- Turns a scrubbing brush from the teeth inside a pool cleaner's wheel.
- Datum: shoulder of the brush shaft, on its axis; outward is positive.
- Shaft: a hexagon, 9.5 mm long, that tapers 0.6° a side from 10.5 mm at the shoulder to 10.3 mm at its end, with a pilot for a 5 mm thread-forming screw in its end.
- Wheel: 54 internal teeth, module 2, 20°, shifted outward by 0.3 module, on an axis 39 mm away. Tooth tips lie at about 53.0 mm radius and roots at about 57.2 mm. The teeth begin at 2.3 mm; ribs inside the wheel begin at 23 mm.
- The chassis wall's outer face lies at -0.5 mm.
- The wheel turns at 32 rpm; the brush should turn 3 to 4 times as fast.
- A jam puts 8 N m on the wheel.
- Sand and pool water, no grease.
- Yearly need: 40,000.

The axis distance settles the tooth count: 54 - 2 x 39/2 = 15 teeth. That gives a ratio of 3.6 and about 115 rpm at the brush.

- Acetal runs in water without grease. Injection moulding gives the teeth and the hexagon in one piece.
- The teeth are shifted outward by 0.3 module, which thickens their roots.
- In a jam the teeth carry 8/0.054 = 148 N. Over a 14 mm face, with a form factor of 0.33, that is 148/(14 x 2 x 0.33) = 16 MPa.
- The face runs from 3.5 to 17.5 mm, clear of the chassis wall and the wheel's ribs.
- A 2.6 mm web rests on the shaft's end, where the screw clamps it. The screw's head sits inside the gear.
- The hub grips the hexagon over 9.3 mm. Pockets on both sides of the web leave an even rim.

The part in CadQuery (millimetres):

```python
"""Brush gear. z points outward along the shaft, whose shoulder lies at z = 167.5."""

import math
import cadquery as cq

WALL = 2.6
DRAFT = 0.6  # degrees, on faces along a pull; the teeth have 0.55, and the screw's hole none
CLEAR = {3: 3.4, 4: 4.5, 5: 5.5}
MODULE, SHIFT = 2, 0.3
BRUSH_TEETH = 15
GEAR_IN = 171
BRUSH_HEX = 10.5
BRUSH_STUB = 177
TUB_FRONT_X = 167


def lean(height, angle=DRAFT):
    return height * math.tan(math.radians(angle))


def polar(radius, angle):
    return radius * math.cos(math.radians(angle)), radius * math.sin(math.radians(angle))


def peg(start, end, d):
    """A round of d at start, which narrows toward end."""
    length = abs(end - start)
    way = cq.Vector(0, 0, math.copysign(1, end - start))
    return cq.Workplane(obj=cq.Solid.makeCone(d / 2, d / 2 - lean(length), length, cq.Vector(0, 0, start), way))


def teeth(count, z, relief=0.0):
    """Involute outline at z, a tooth along x; relief moves every face in by that much."""
    pitch = MODULE * count / 2
    base = pitch * math.cos(math.radians(20))
    tip, root = pitch + MODULE * (1 + SHIFT) - relief, pitch - MODULE * (1.25 - SHIFT) - relief
    thick = MODULE * (math.pi / 2 + 2 * SHIFT * math.tan(math.radians(20))) - 2.2 * relief
    low = base + 0.05
    middle = (low + tip) / 2

    def involute(a):
        return math.tan(a) - a

    def half(r):
        return math.degrees(thick / (2 * pitch) + involute(math.radians(20)) - involute(math.acos(base / max(r, base))))

    def spot(r, side, k):
        return polar(r, k * 360 / count + side * half(r))

    outline = cq.Workplane("XY", origin=(0, 0, z)).moveTo(*spot(low, -1, 0))
    for k in range(count):
        outline = (
            outline.threePointArc(spot(middle, -1, k), spot(tip, -1, k))
            .lineTo(*spot(tip, 1, k))
            .threePointArc(spot(middle, 1, k), spot(low, 1, k))
            .lineTo(*spot(root, 1, k))
            .lineTo(*spot(root, -1, k + 1))
            .lineTo(*spot(low, -1, k + 1))
        )
    return outline.close().val()


def spur(count, start, end, relief=0.03):
    outlines = [teeth(count, start, relief), teeth(count, end, relief + lean(end - start, 0.55))]
    return cq.Workplane(obj=cq.Solid.makeLoft(outlines, True))


root = MODULE * (BRUSH_TEETH / 2 - 1.25 + SHIFT)
socket = (
    cq.Workplane("XY", origin=(0, 0, TUB_FRONT_X))
    .polygon(6, 2 * (BRUSH_HEX + 0.12) / math.sqrt(3))
    .extrude(BRUSH_STUB - TUB_FRONT_X, taper=DRAFT)
)
screw_hole = cq.Workplane("XY", origin=(0, 0, BRUSH_STUB - 1)).circle(CLEAR[5] / 2).extrude(5)

result = (
    spur(BRUSH_TEETH, GEAR_IN, GEAR_IN + 14)
    .cut(peg(GEAR_IN - 1, BRUSH_STUB, 2 * (root - 2)))
    .cut(peg(GEAR_IN + 15, BRUSH_STUB + WALL, 2 * (root - 2)))
    .union(peg(BRUSH_STUB + 1, TUB_FRONT_X + 0.7, BRUSH_HEX + 6), clean=True)
    .cut(socket)
    .cut(screw_hole)
)
```
